- Two flat disc springs carry the moving core of a small gas valve. This part keeps their rims seated in the valve's tube.
- The tube is non-magnetic stainless steel with a 14.5 mm bore, threaded M18 x 1 outside. The springs go in from its open end.
- The lower spring's rim faces that end and lies 3.5 mm inside it. The valve cavity's floor is 6 mm from the rim.
- The springs are 14.45 mm across. Their moving arms reach out to 12.05 mm diameter and must stay free.
- In use the core's return spring pushes the rims outward with 0.6 N. The rims must not shift by microns.
- Dry process gas at 3 bar, no trapped dirt, no loose parts; magnetically neutral.
- 240 a year.

The load is tiny, but any play would show up as flow error, so the rims need a solid shoulder. A snap ring would leave axial play. A thread would shed particles and needs room that the thin tube lacks. I press in a plain ring instead.

It is turned from 316L, which matches the tube, resists the gas and stays out of the magnetic circuit. The outside is 14.54 mm, 0.04 mm over the bore. The 12.5 mm hole clears the spring arms and leaves a wall of about 1 mm. Less the chamfer, 0.72 mm of it bears on the rims. At 3.5 mm high it uses all the bore there is and ends flush with the tube.

The clamping face is cut first, so that it is flat and square. Its outer edge has a 0.3 mm chamfer to lead the ring in.

Ring and tube are both thin, and this fit takes them to about yield. The push-out force is to be tested.

The model, in CadQuery:

```python
"""Rim retainer."""

import cadquery as cq

POLE_SEAT = 14.5
POLE_ROOM = 12.5
RETAINER_H = 3.5

retainer = (
    cq.Workplane("XY")
    .circle((POLE_SEAT + 0.04) / 2)
    .extrude(RETAINER_H)
    .faces(">Z")
    .edges()
    .chamfer(0.3)
    .faces(">Z")
    .workplane()
    .hole(POLE_ROOM)
)

result = retainer
```
